- Keeps spray and rinse water out of the power bay under a drone's body.
- Datum: the bay's vertical axis. The bay's rim is a regular hexagon, 162.7 mm across its inner flats and 167.4 mm across its outer ones, so about 2.3 mm wide.
- The flat cover below it is a hexagon of 172 mm across flats, with 6 mm corner radii. The seal is glued to its upper face.
- The cover stops on four bosses, 5.8 mm across, 83 mm from the axis toward four of the hexagon's corners. It then stands 2 mm from the rim.
- Four small screws close the cover, so the seal must yield easily.
- Pesticide mist, dust, 5 to 45 °C; opened for service.
- 300 a year.

The cover stops on its bosses, so the seal only has to fill a 2 mm gap. I use closed-cell foam 3 mm thick. It is squeezed by a third, which takes up unevenness in the rim without loading the four screws much.

The ring is 5 mm wide and measures 171 mm across its outer flats, 0.5 mm inside the cover's edge on each side. The rim lands well within that width, with about 0.9 mm of foam inside it and 1.8 mm outside, so a slightly shifted cover still seals. The outer corners follow the cover's 6 mm radius. The inner corners stay clear of the bosses.

The shape is flat and needs no mould: it is laser cut from sheet in one piece, which leaves no joint to leak.

The part in CadQuery (millimetres):

```python
"""Cover gasket. The bay's rim sinks into it until the cover seats on its four bosses."""

import math
import cadquery as cq

ARMS = range(6)
ARM_STEP = 60
GASKET_T = 3
GASKET_W = 5
INNER_FROM = 84


def polar(radius, angle):
    return radius * math.cos(math.radians(angle)), radius * math.sin(math.radians(angle))


def hexagon(flat):
    return [polar(flat / math.cos(math.radians(30)), 30 + ARM_STEP * k) for k in ARMS]


COVER_FLAT = INNER_FROM + 2

part = (
    cq.Workplane("XY")
    .polyline(hexagon(COVER_FLAT - 0.5))
    .close()
    .extrude(GASKET_T)
    .edges("|Z")
    .fillet(6)
)
opening = (
    cq.Workplane("XY")
    .polyline(hexagon(COVER_FLAT - 0.5 - GASKET_W))
    .close()
    .extrude(GASKET_T)
    .edges("|Z")
    .fillet(1)
)

result = part.cut(opening)
```
